Between a robot's tool flange and its claw goes a lid that also holds the claw's actuator. The flange above has a recess 40 mm across and 6 mm deep, four M6 threads on a 63 mm circle, and a 6 mm dowel hole on that circle, midway between two threads. The claw's body below is 76 mm square with 14 mm corner radii and has a matching dowel hole; the M6 screws come up through it.

A 50 mm bore in the body takes the actuator, whose top face lies 3 mm below the body's and has four M5 threads, 10 mm deep, on a 27 mm circle. Its plug, 11 mm across, passes up the middle. The actuator pulls down with up to 5.1 kN. Fifty a year.

Everything here has to share one axis, so the lid centres on both sides. A 39.9 mm spigot, 5 mm high, enters the flange's recess and stops 1 mm short of its floor. A 49.9 mm spigot, 3 mm deep, enters the body and meets the actuator. It is milled from 6061 plate on both faces, and its outline follows the body.

The actuator hangs on four M5 screws, about 1.3 kN each at full pull. Their counterbores are 8 mm deep from the upper spigot's top, so the heads stay clear of the flange. That leaves 8 mm of metal under each head, and an M5 × 16 screw has 8 mm for the actuator's thread.

The four M6 screws only pass through, in 6.6 mm holes. One dowel is pressed into the lid and stands out 6 mm on the body's side, and into the flange on the other, so it fixes the angle of both joints. A 14 mm hole lets the plug through.

The part in build123d (millimetres):

```python
"""Claw lid."""

import math
from functools import cache
from build123d import *

LOW = (Align.CENTER, Align.CENTER, Align.MIN)
CLEAR = {4: 4.5, 5: 5.5, 6: 6.6, 8: 9, 10: 11, 12: 13.5, 16: 18, 20: 22}
COUNTERBORE = {4: (8, 4.5), 5: (10, 5.5), 6: (11, 6.5), 8: (15, 8.5), 10: (18, 10.5)}  # across, deep
LEAD_IN = 0.5
DOWEL_PRESS = 0.025


def polar(r, angle, centre=(0, 0)):
    return centre[0] + r * math.cos(math.radians(angle)), centre[1] + r * math.sin(math.radians(angle))


def bolt_circle(d, first=45):
    return [polar(d / 2, first + 90 * k) for k in range(4)]


TOOL_CIRCLE = 63
TOOL_PILOT = 40
TOOL_HOLES, TOOL_DOWEL = bolt_circle(TOOL_CIRCLE, 0), polar(TOOL_CIRCLE / 2, 45)
WRIST_BORE = 14
CLAW = 76
CLAW_R = 14
CLAW_ROOM = 50
LID_T, LID_PILOT, LID_PLUG, LID_SINK, LID_PLAY = 8, 5, 3, 8, 0.1
GRIP_MOTOR_HOLES = bolt_circle(27)


def sunk(d, depth=None):
    """A counterbored clearance hole for a cap screw at each current location."""
    CounterBoreHole(CLEAR[d] / 2, COUNTERBORE[d][0] / 2, depth or COUNTERBORE[d][1])


def disc(d, z0, z1, mode=Mode.ADD):
    """A round step from z0 to z1 at each current location."""
    with Locations((0, 0, z0)):
        Cylinder(d / 2, z1 - z0, align=LOW, mode=mode)


def rims(builder, d, *heights):
    """The round edges of diameter d at those heights."""
    return [e for e in builder.edges().filter_by(GeomType.CIRCLE) if abs(e.radius - d / 2) < 1e-3 and any(abs(e.arc_center.Z - z) < 1e-3 for z in heights)]


@cache
def make_claw_lid():
    top = LID_T + LID_PILOT
    with BuildPart() as lid:
        with BuildSketch():
            RectangleRounded(CLAW, CLAW, CLAW_R)
        extrude(amount=LID_T)
        disc(TOOL_PILOT - LID_PLAY, LID_T, top)
        disc(CLAW_ROOM - LID_PLAY, -LID_PLUG, 0)
        chamfer(rims(lid, TOOL_PILOT - LID_PLAY, top) + rims(lid, CLAW_ROOM - LID_PLAY, -LID_PLUG), LEAD_IN)
        Hole(WRIST_BORE / 2)
        with Locations(*[(x, y, top) for x, y in GRIP_MOTOR_HOLES]):
            sunk(5, LID_SINK)
        with Locations(*TOOL_HOLES):
            Hole(CLEAR[6] / 2)
        with Locations(TOOL_DOWEL):
            Hole((6 - DOWEL_PRESS) / 2)
    return lid.part


result = make_claw_lid()
```
